A four-pole mains terminal strip, 51 x 23 mm, hangs under the steel top of a power unit on two M3 weld studs, 13 mm to each side of its centre. Its brass sleeves end 2 mm inside its long faces and only 1.2 mm from its mounting face, so strands that stray from a clamp could reach the steel; this piece goes between strip and steel to prevent that. Each stud has a root flange 4.5 mm across and 1 mm high, which the strip's 4.1 mm holes cannot pass over. The air there may reach about 60 °C, and one is needed in each of 4,000 units a year.

Without a pad the surface path from a sleeve to the steel is 2 + 1.2 = 3.2 mm, and a single loose strand bridges it. A sheet of 64 x 44 mm stands out 10.5 mm beyond the strip's long faces, where the wires enter, and brings the path there to about 14.7 mm.

The thickness comes from the studs. At 1 mm the pad is as thick as their root flanges are high, so the strip seats flat on the pad and not on the flanges. The two holes are 5 mm, to clear the flanges.

Self-extinguishing polycarbonate film is stiff enough to stay flat where it overhangs. A steel-rule die cuts the outline, with corners of 5 mm, and both holes in one stroke. The strip's own nuts clamp it, so it needs no adhesive.

CAD program (CadQuery, mm):

```python
"""Insulating pad. Lengthens the creepage from the terminal strip to the top, and clears the flanges of its studs"""

import cadquery as cq

STRIP_PITCH = 13
STRIP_STUDS = [(-STRIP_PITCH, 0), (STRIP_PITCH, 0)]
PAD, PAD_T, PAD_HOLE = (64, 44), 1, 5
LINER_R = 5

pad = (
    cq.Workplane("XY")
    .rect(*PAD)
    .extrude(PAD_T)
    .edges("|Z")
    .fillet(LINER_R)
    .faces(">Z")
    .workplane(origin=(0, 0, PAD_T))
    .pushPoints(STRIP_STUDS)
    .hole(PAD_HOLE)
)

result = pad
```
